Insulate the earthed steel floor of a mains power supply from the circuit board above it, and close the gap under the board's rear end against the fan's air.

- Datum: x forward from the front panel, y right of centre, z up from the case's underside (mm).
- Floor: top z 1, front end x -4.7; steps up left of y -28.3. Fan bay: left of y 0.2 behind x -249.5.
- Board: underside z 5, right edge y 38.5, ends near x -297 but for its card edge, which runs on to x -306.7 into the host's socket.
- Live screw heads hang to z 2.6 at (-104, -24) and (-160, -24); so do live capacitor pins at x -120 and -152.5, y 14.5 and 24.5.
- Standoffs, 4.2 across: (-60.5, -2.5), (-66, 26.5), (-136, 5.5), (-169.5, 33), (-242, -6), (-287, 18).
- Keep clear: earth stud and inlet support, ahead of x -41 and right of y 8; a foot right of y 29 from x -41.5.
- Flame rating V-0.
- 60,000 a year.

Only 1.6 of air lies between the live screw heads or capacitor pins and earthed steel. A film of 0.4 polycarbonate V0 covers the floor there. It is cut with a steel-rule die, folded hot at one line and stuck down.

- Its left edge is at y -28, just short of the floor's step, so it lies flat. From a screw's rounded head round that edge to bare steel is still about 2.5.
- Behind the main area a strip passes the fan bay on the right. Its end turns up at x -295.4 to z 4.8, 0.2 under the board. That closes the gap to the fan's air without lifting the board.
- The front right corner is cut out for earth stud, inlet support and foot.
- Six holes of 4.6 clear the standoffs by 0.2 all round.

The model, in OpenSCAD:

```openscad
// Floor liner. Film under the board; its rear end turns up and shuts the gap there against the fan's air.

$fn = 96;

REAR = -307;
NOSE = -44;
BASE_T = 1.0;
SKIN_T = 0.8;
FLOOR_SEAM = -4.5;
FOOT_Y = 29;
FAN = 40;
FAN_L = 56;
FAN_Y = -20.1;
FAN_X = REAR + SKIN_T;
// corner of the fan's cut-out
BAY_X = FAN_X + FAN_L + 0.7;
BAY_Y = FAN_Y + FAN / 2 + 0.3;
BAFFLE_X = -295.4;
BOARD_Z = 5;
BOARD_Y = 38.5;
NOTCH = [-41, 8];
POSTS = [[-22, -33], [-60.5, -2.5], [-66, 26.5], [-136, 5.5], [-169.5, 33], [-242, -6], [-287, 18]];
POST_D = 4.2;
LINER_T = 0.4;
LINER_Y = -28;
eps = 0.01;

t = LINER_T;
rear = BAY_X + 4;
front = FLOOR_SEAM - 0.5;

back = BAFFLE_X - t / 2;
top = BOARD_Z - 0.2;
side = BAY_Y + 1;

function arc(c, r, from, to, n = $fn / 4) =
    [for (i = [0:n]) let (a = from + (to - from) * i / n) c + r * [cos(a), sin(a)]];

module film() {
    translate([0, 0, BASE_T])
        linear_extrude(t)
            polygon([
                [rear, LINER_Y], [front, LINER_Y], [front, NOTCH[1]], NOTCH,
                [NOTCH[0], FOOT_Y - 0.5], [NOSE - 1, FOOT_Y - 0.5],
                [NOSE - 1, BOARD_Y], [rear, BOARD_Y]
            ]);
}

module baffle() {
    bend = [back + SKIN_T + t, BASE_T + SKIN_T + t];  // centre of both bend radii
    translate([0, BOARD_Y, 0])
        rotate([90, 0, 0])
            linear_extrude(BOARD_Y - side)
                polygon(concat(
                    [[rear + eps, BASE_T]],
                    arc(bend, SKIN_T + t, 270, 180),
                    [[back, top], [back + t, top]],
                    arc(bend, SKIN_T, 180, 270),
                    [[rear + eps, BASE_T + t]]
                ));
}

module holes() {
    for (i = [1:len(POSTS) - 1])
        translate([POSTS[i][0], POSTS[i][1], BASE_T - eps])
            cylinder(h = t + 2 * eps, r = POST_D / 2 + 0.2);
}

difference() {
    union() {
        film();
        baffle();
    }
    holes();
}
```
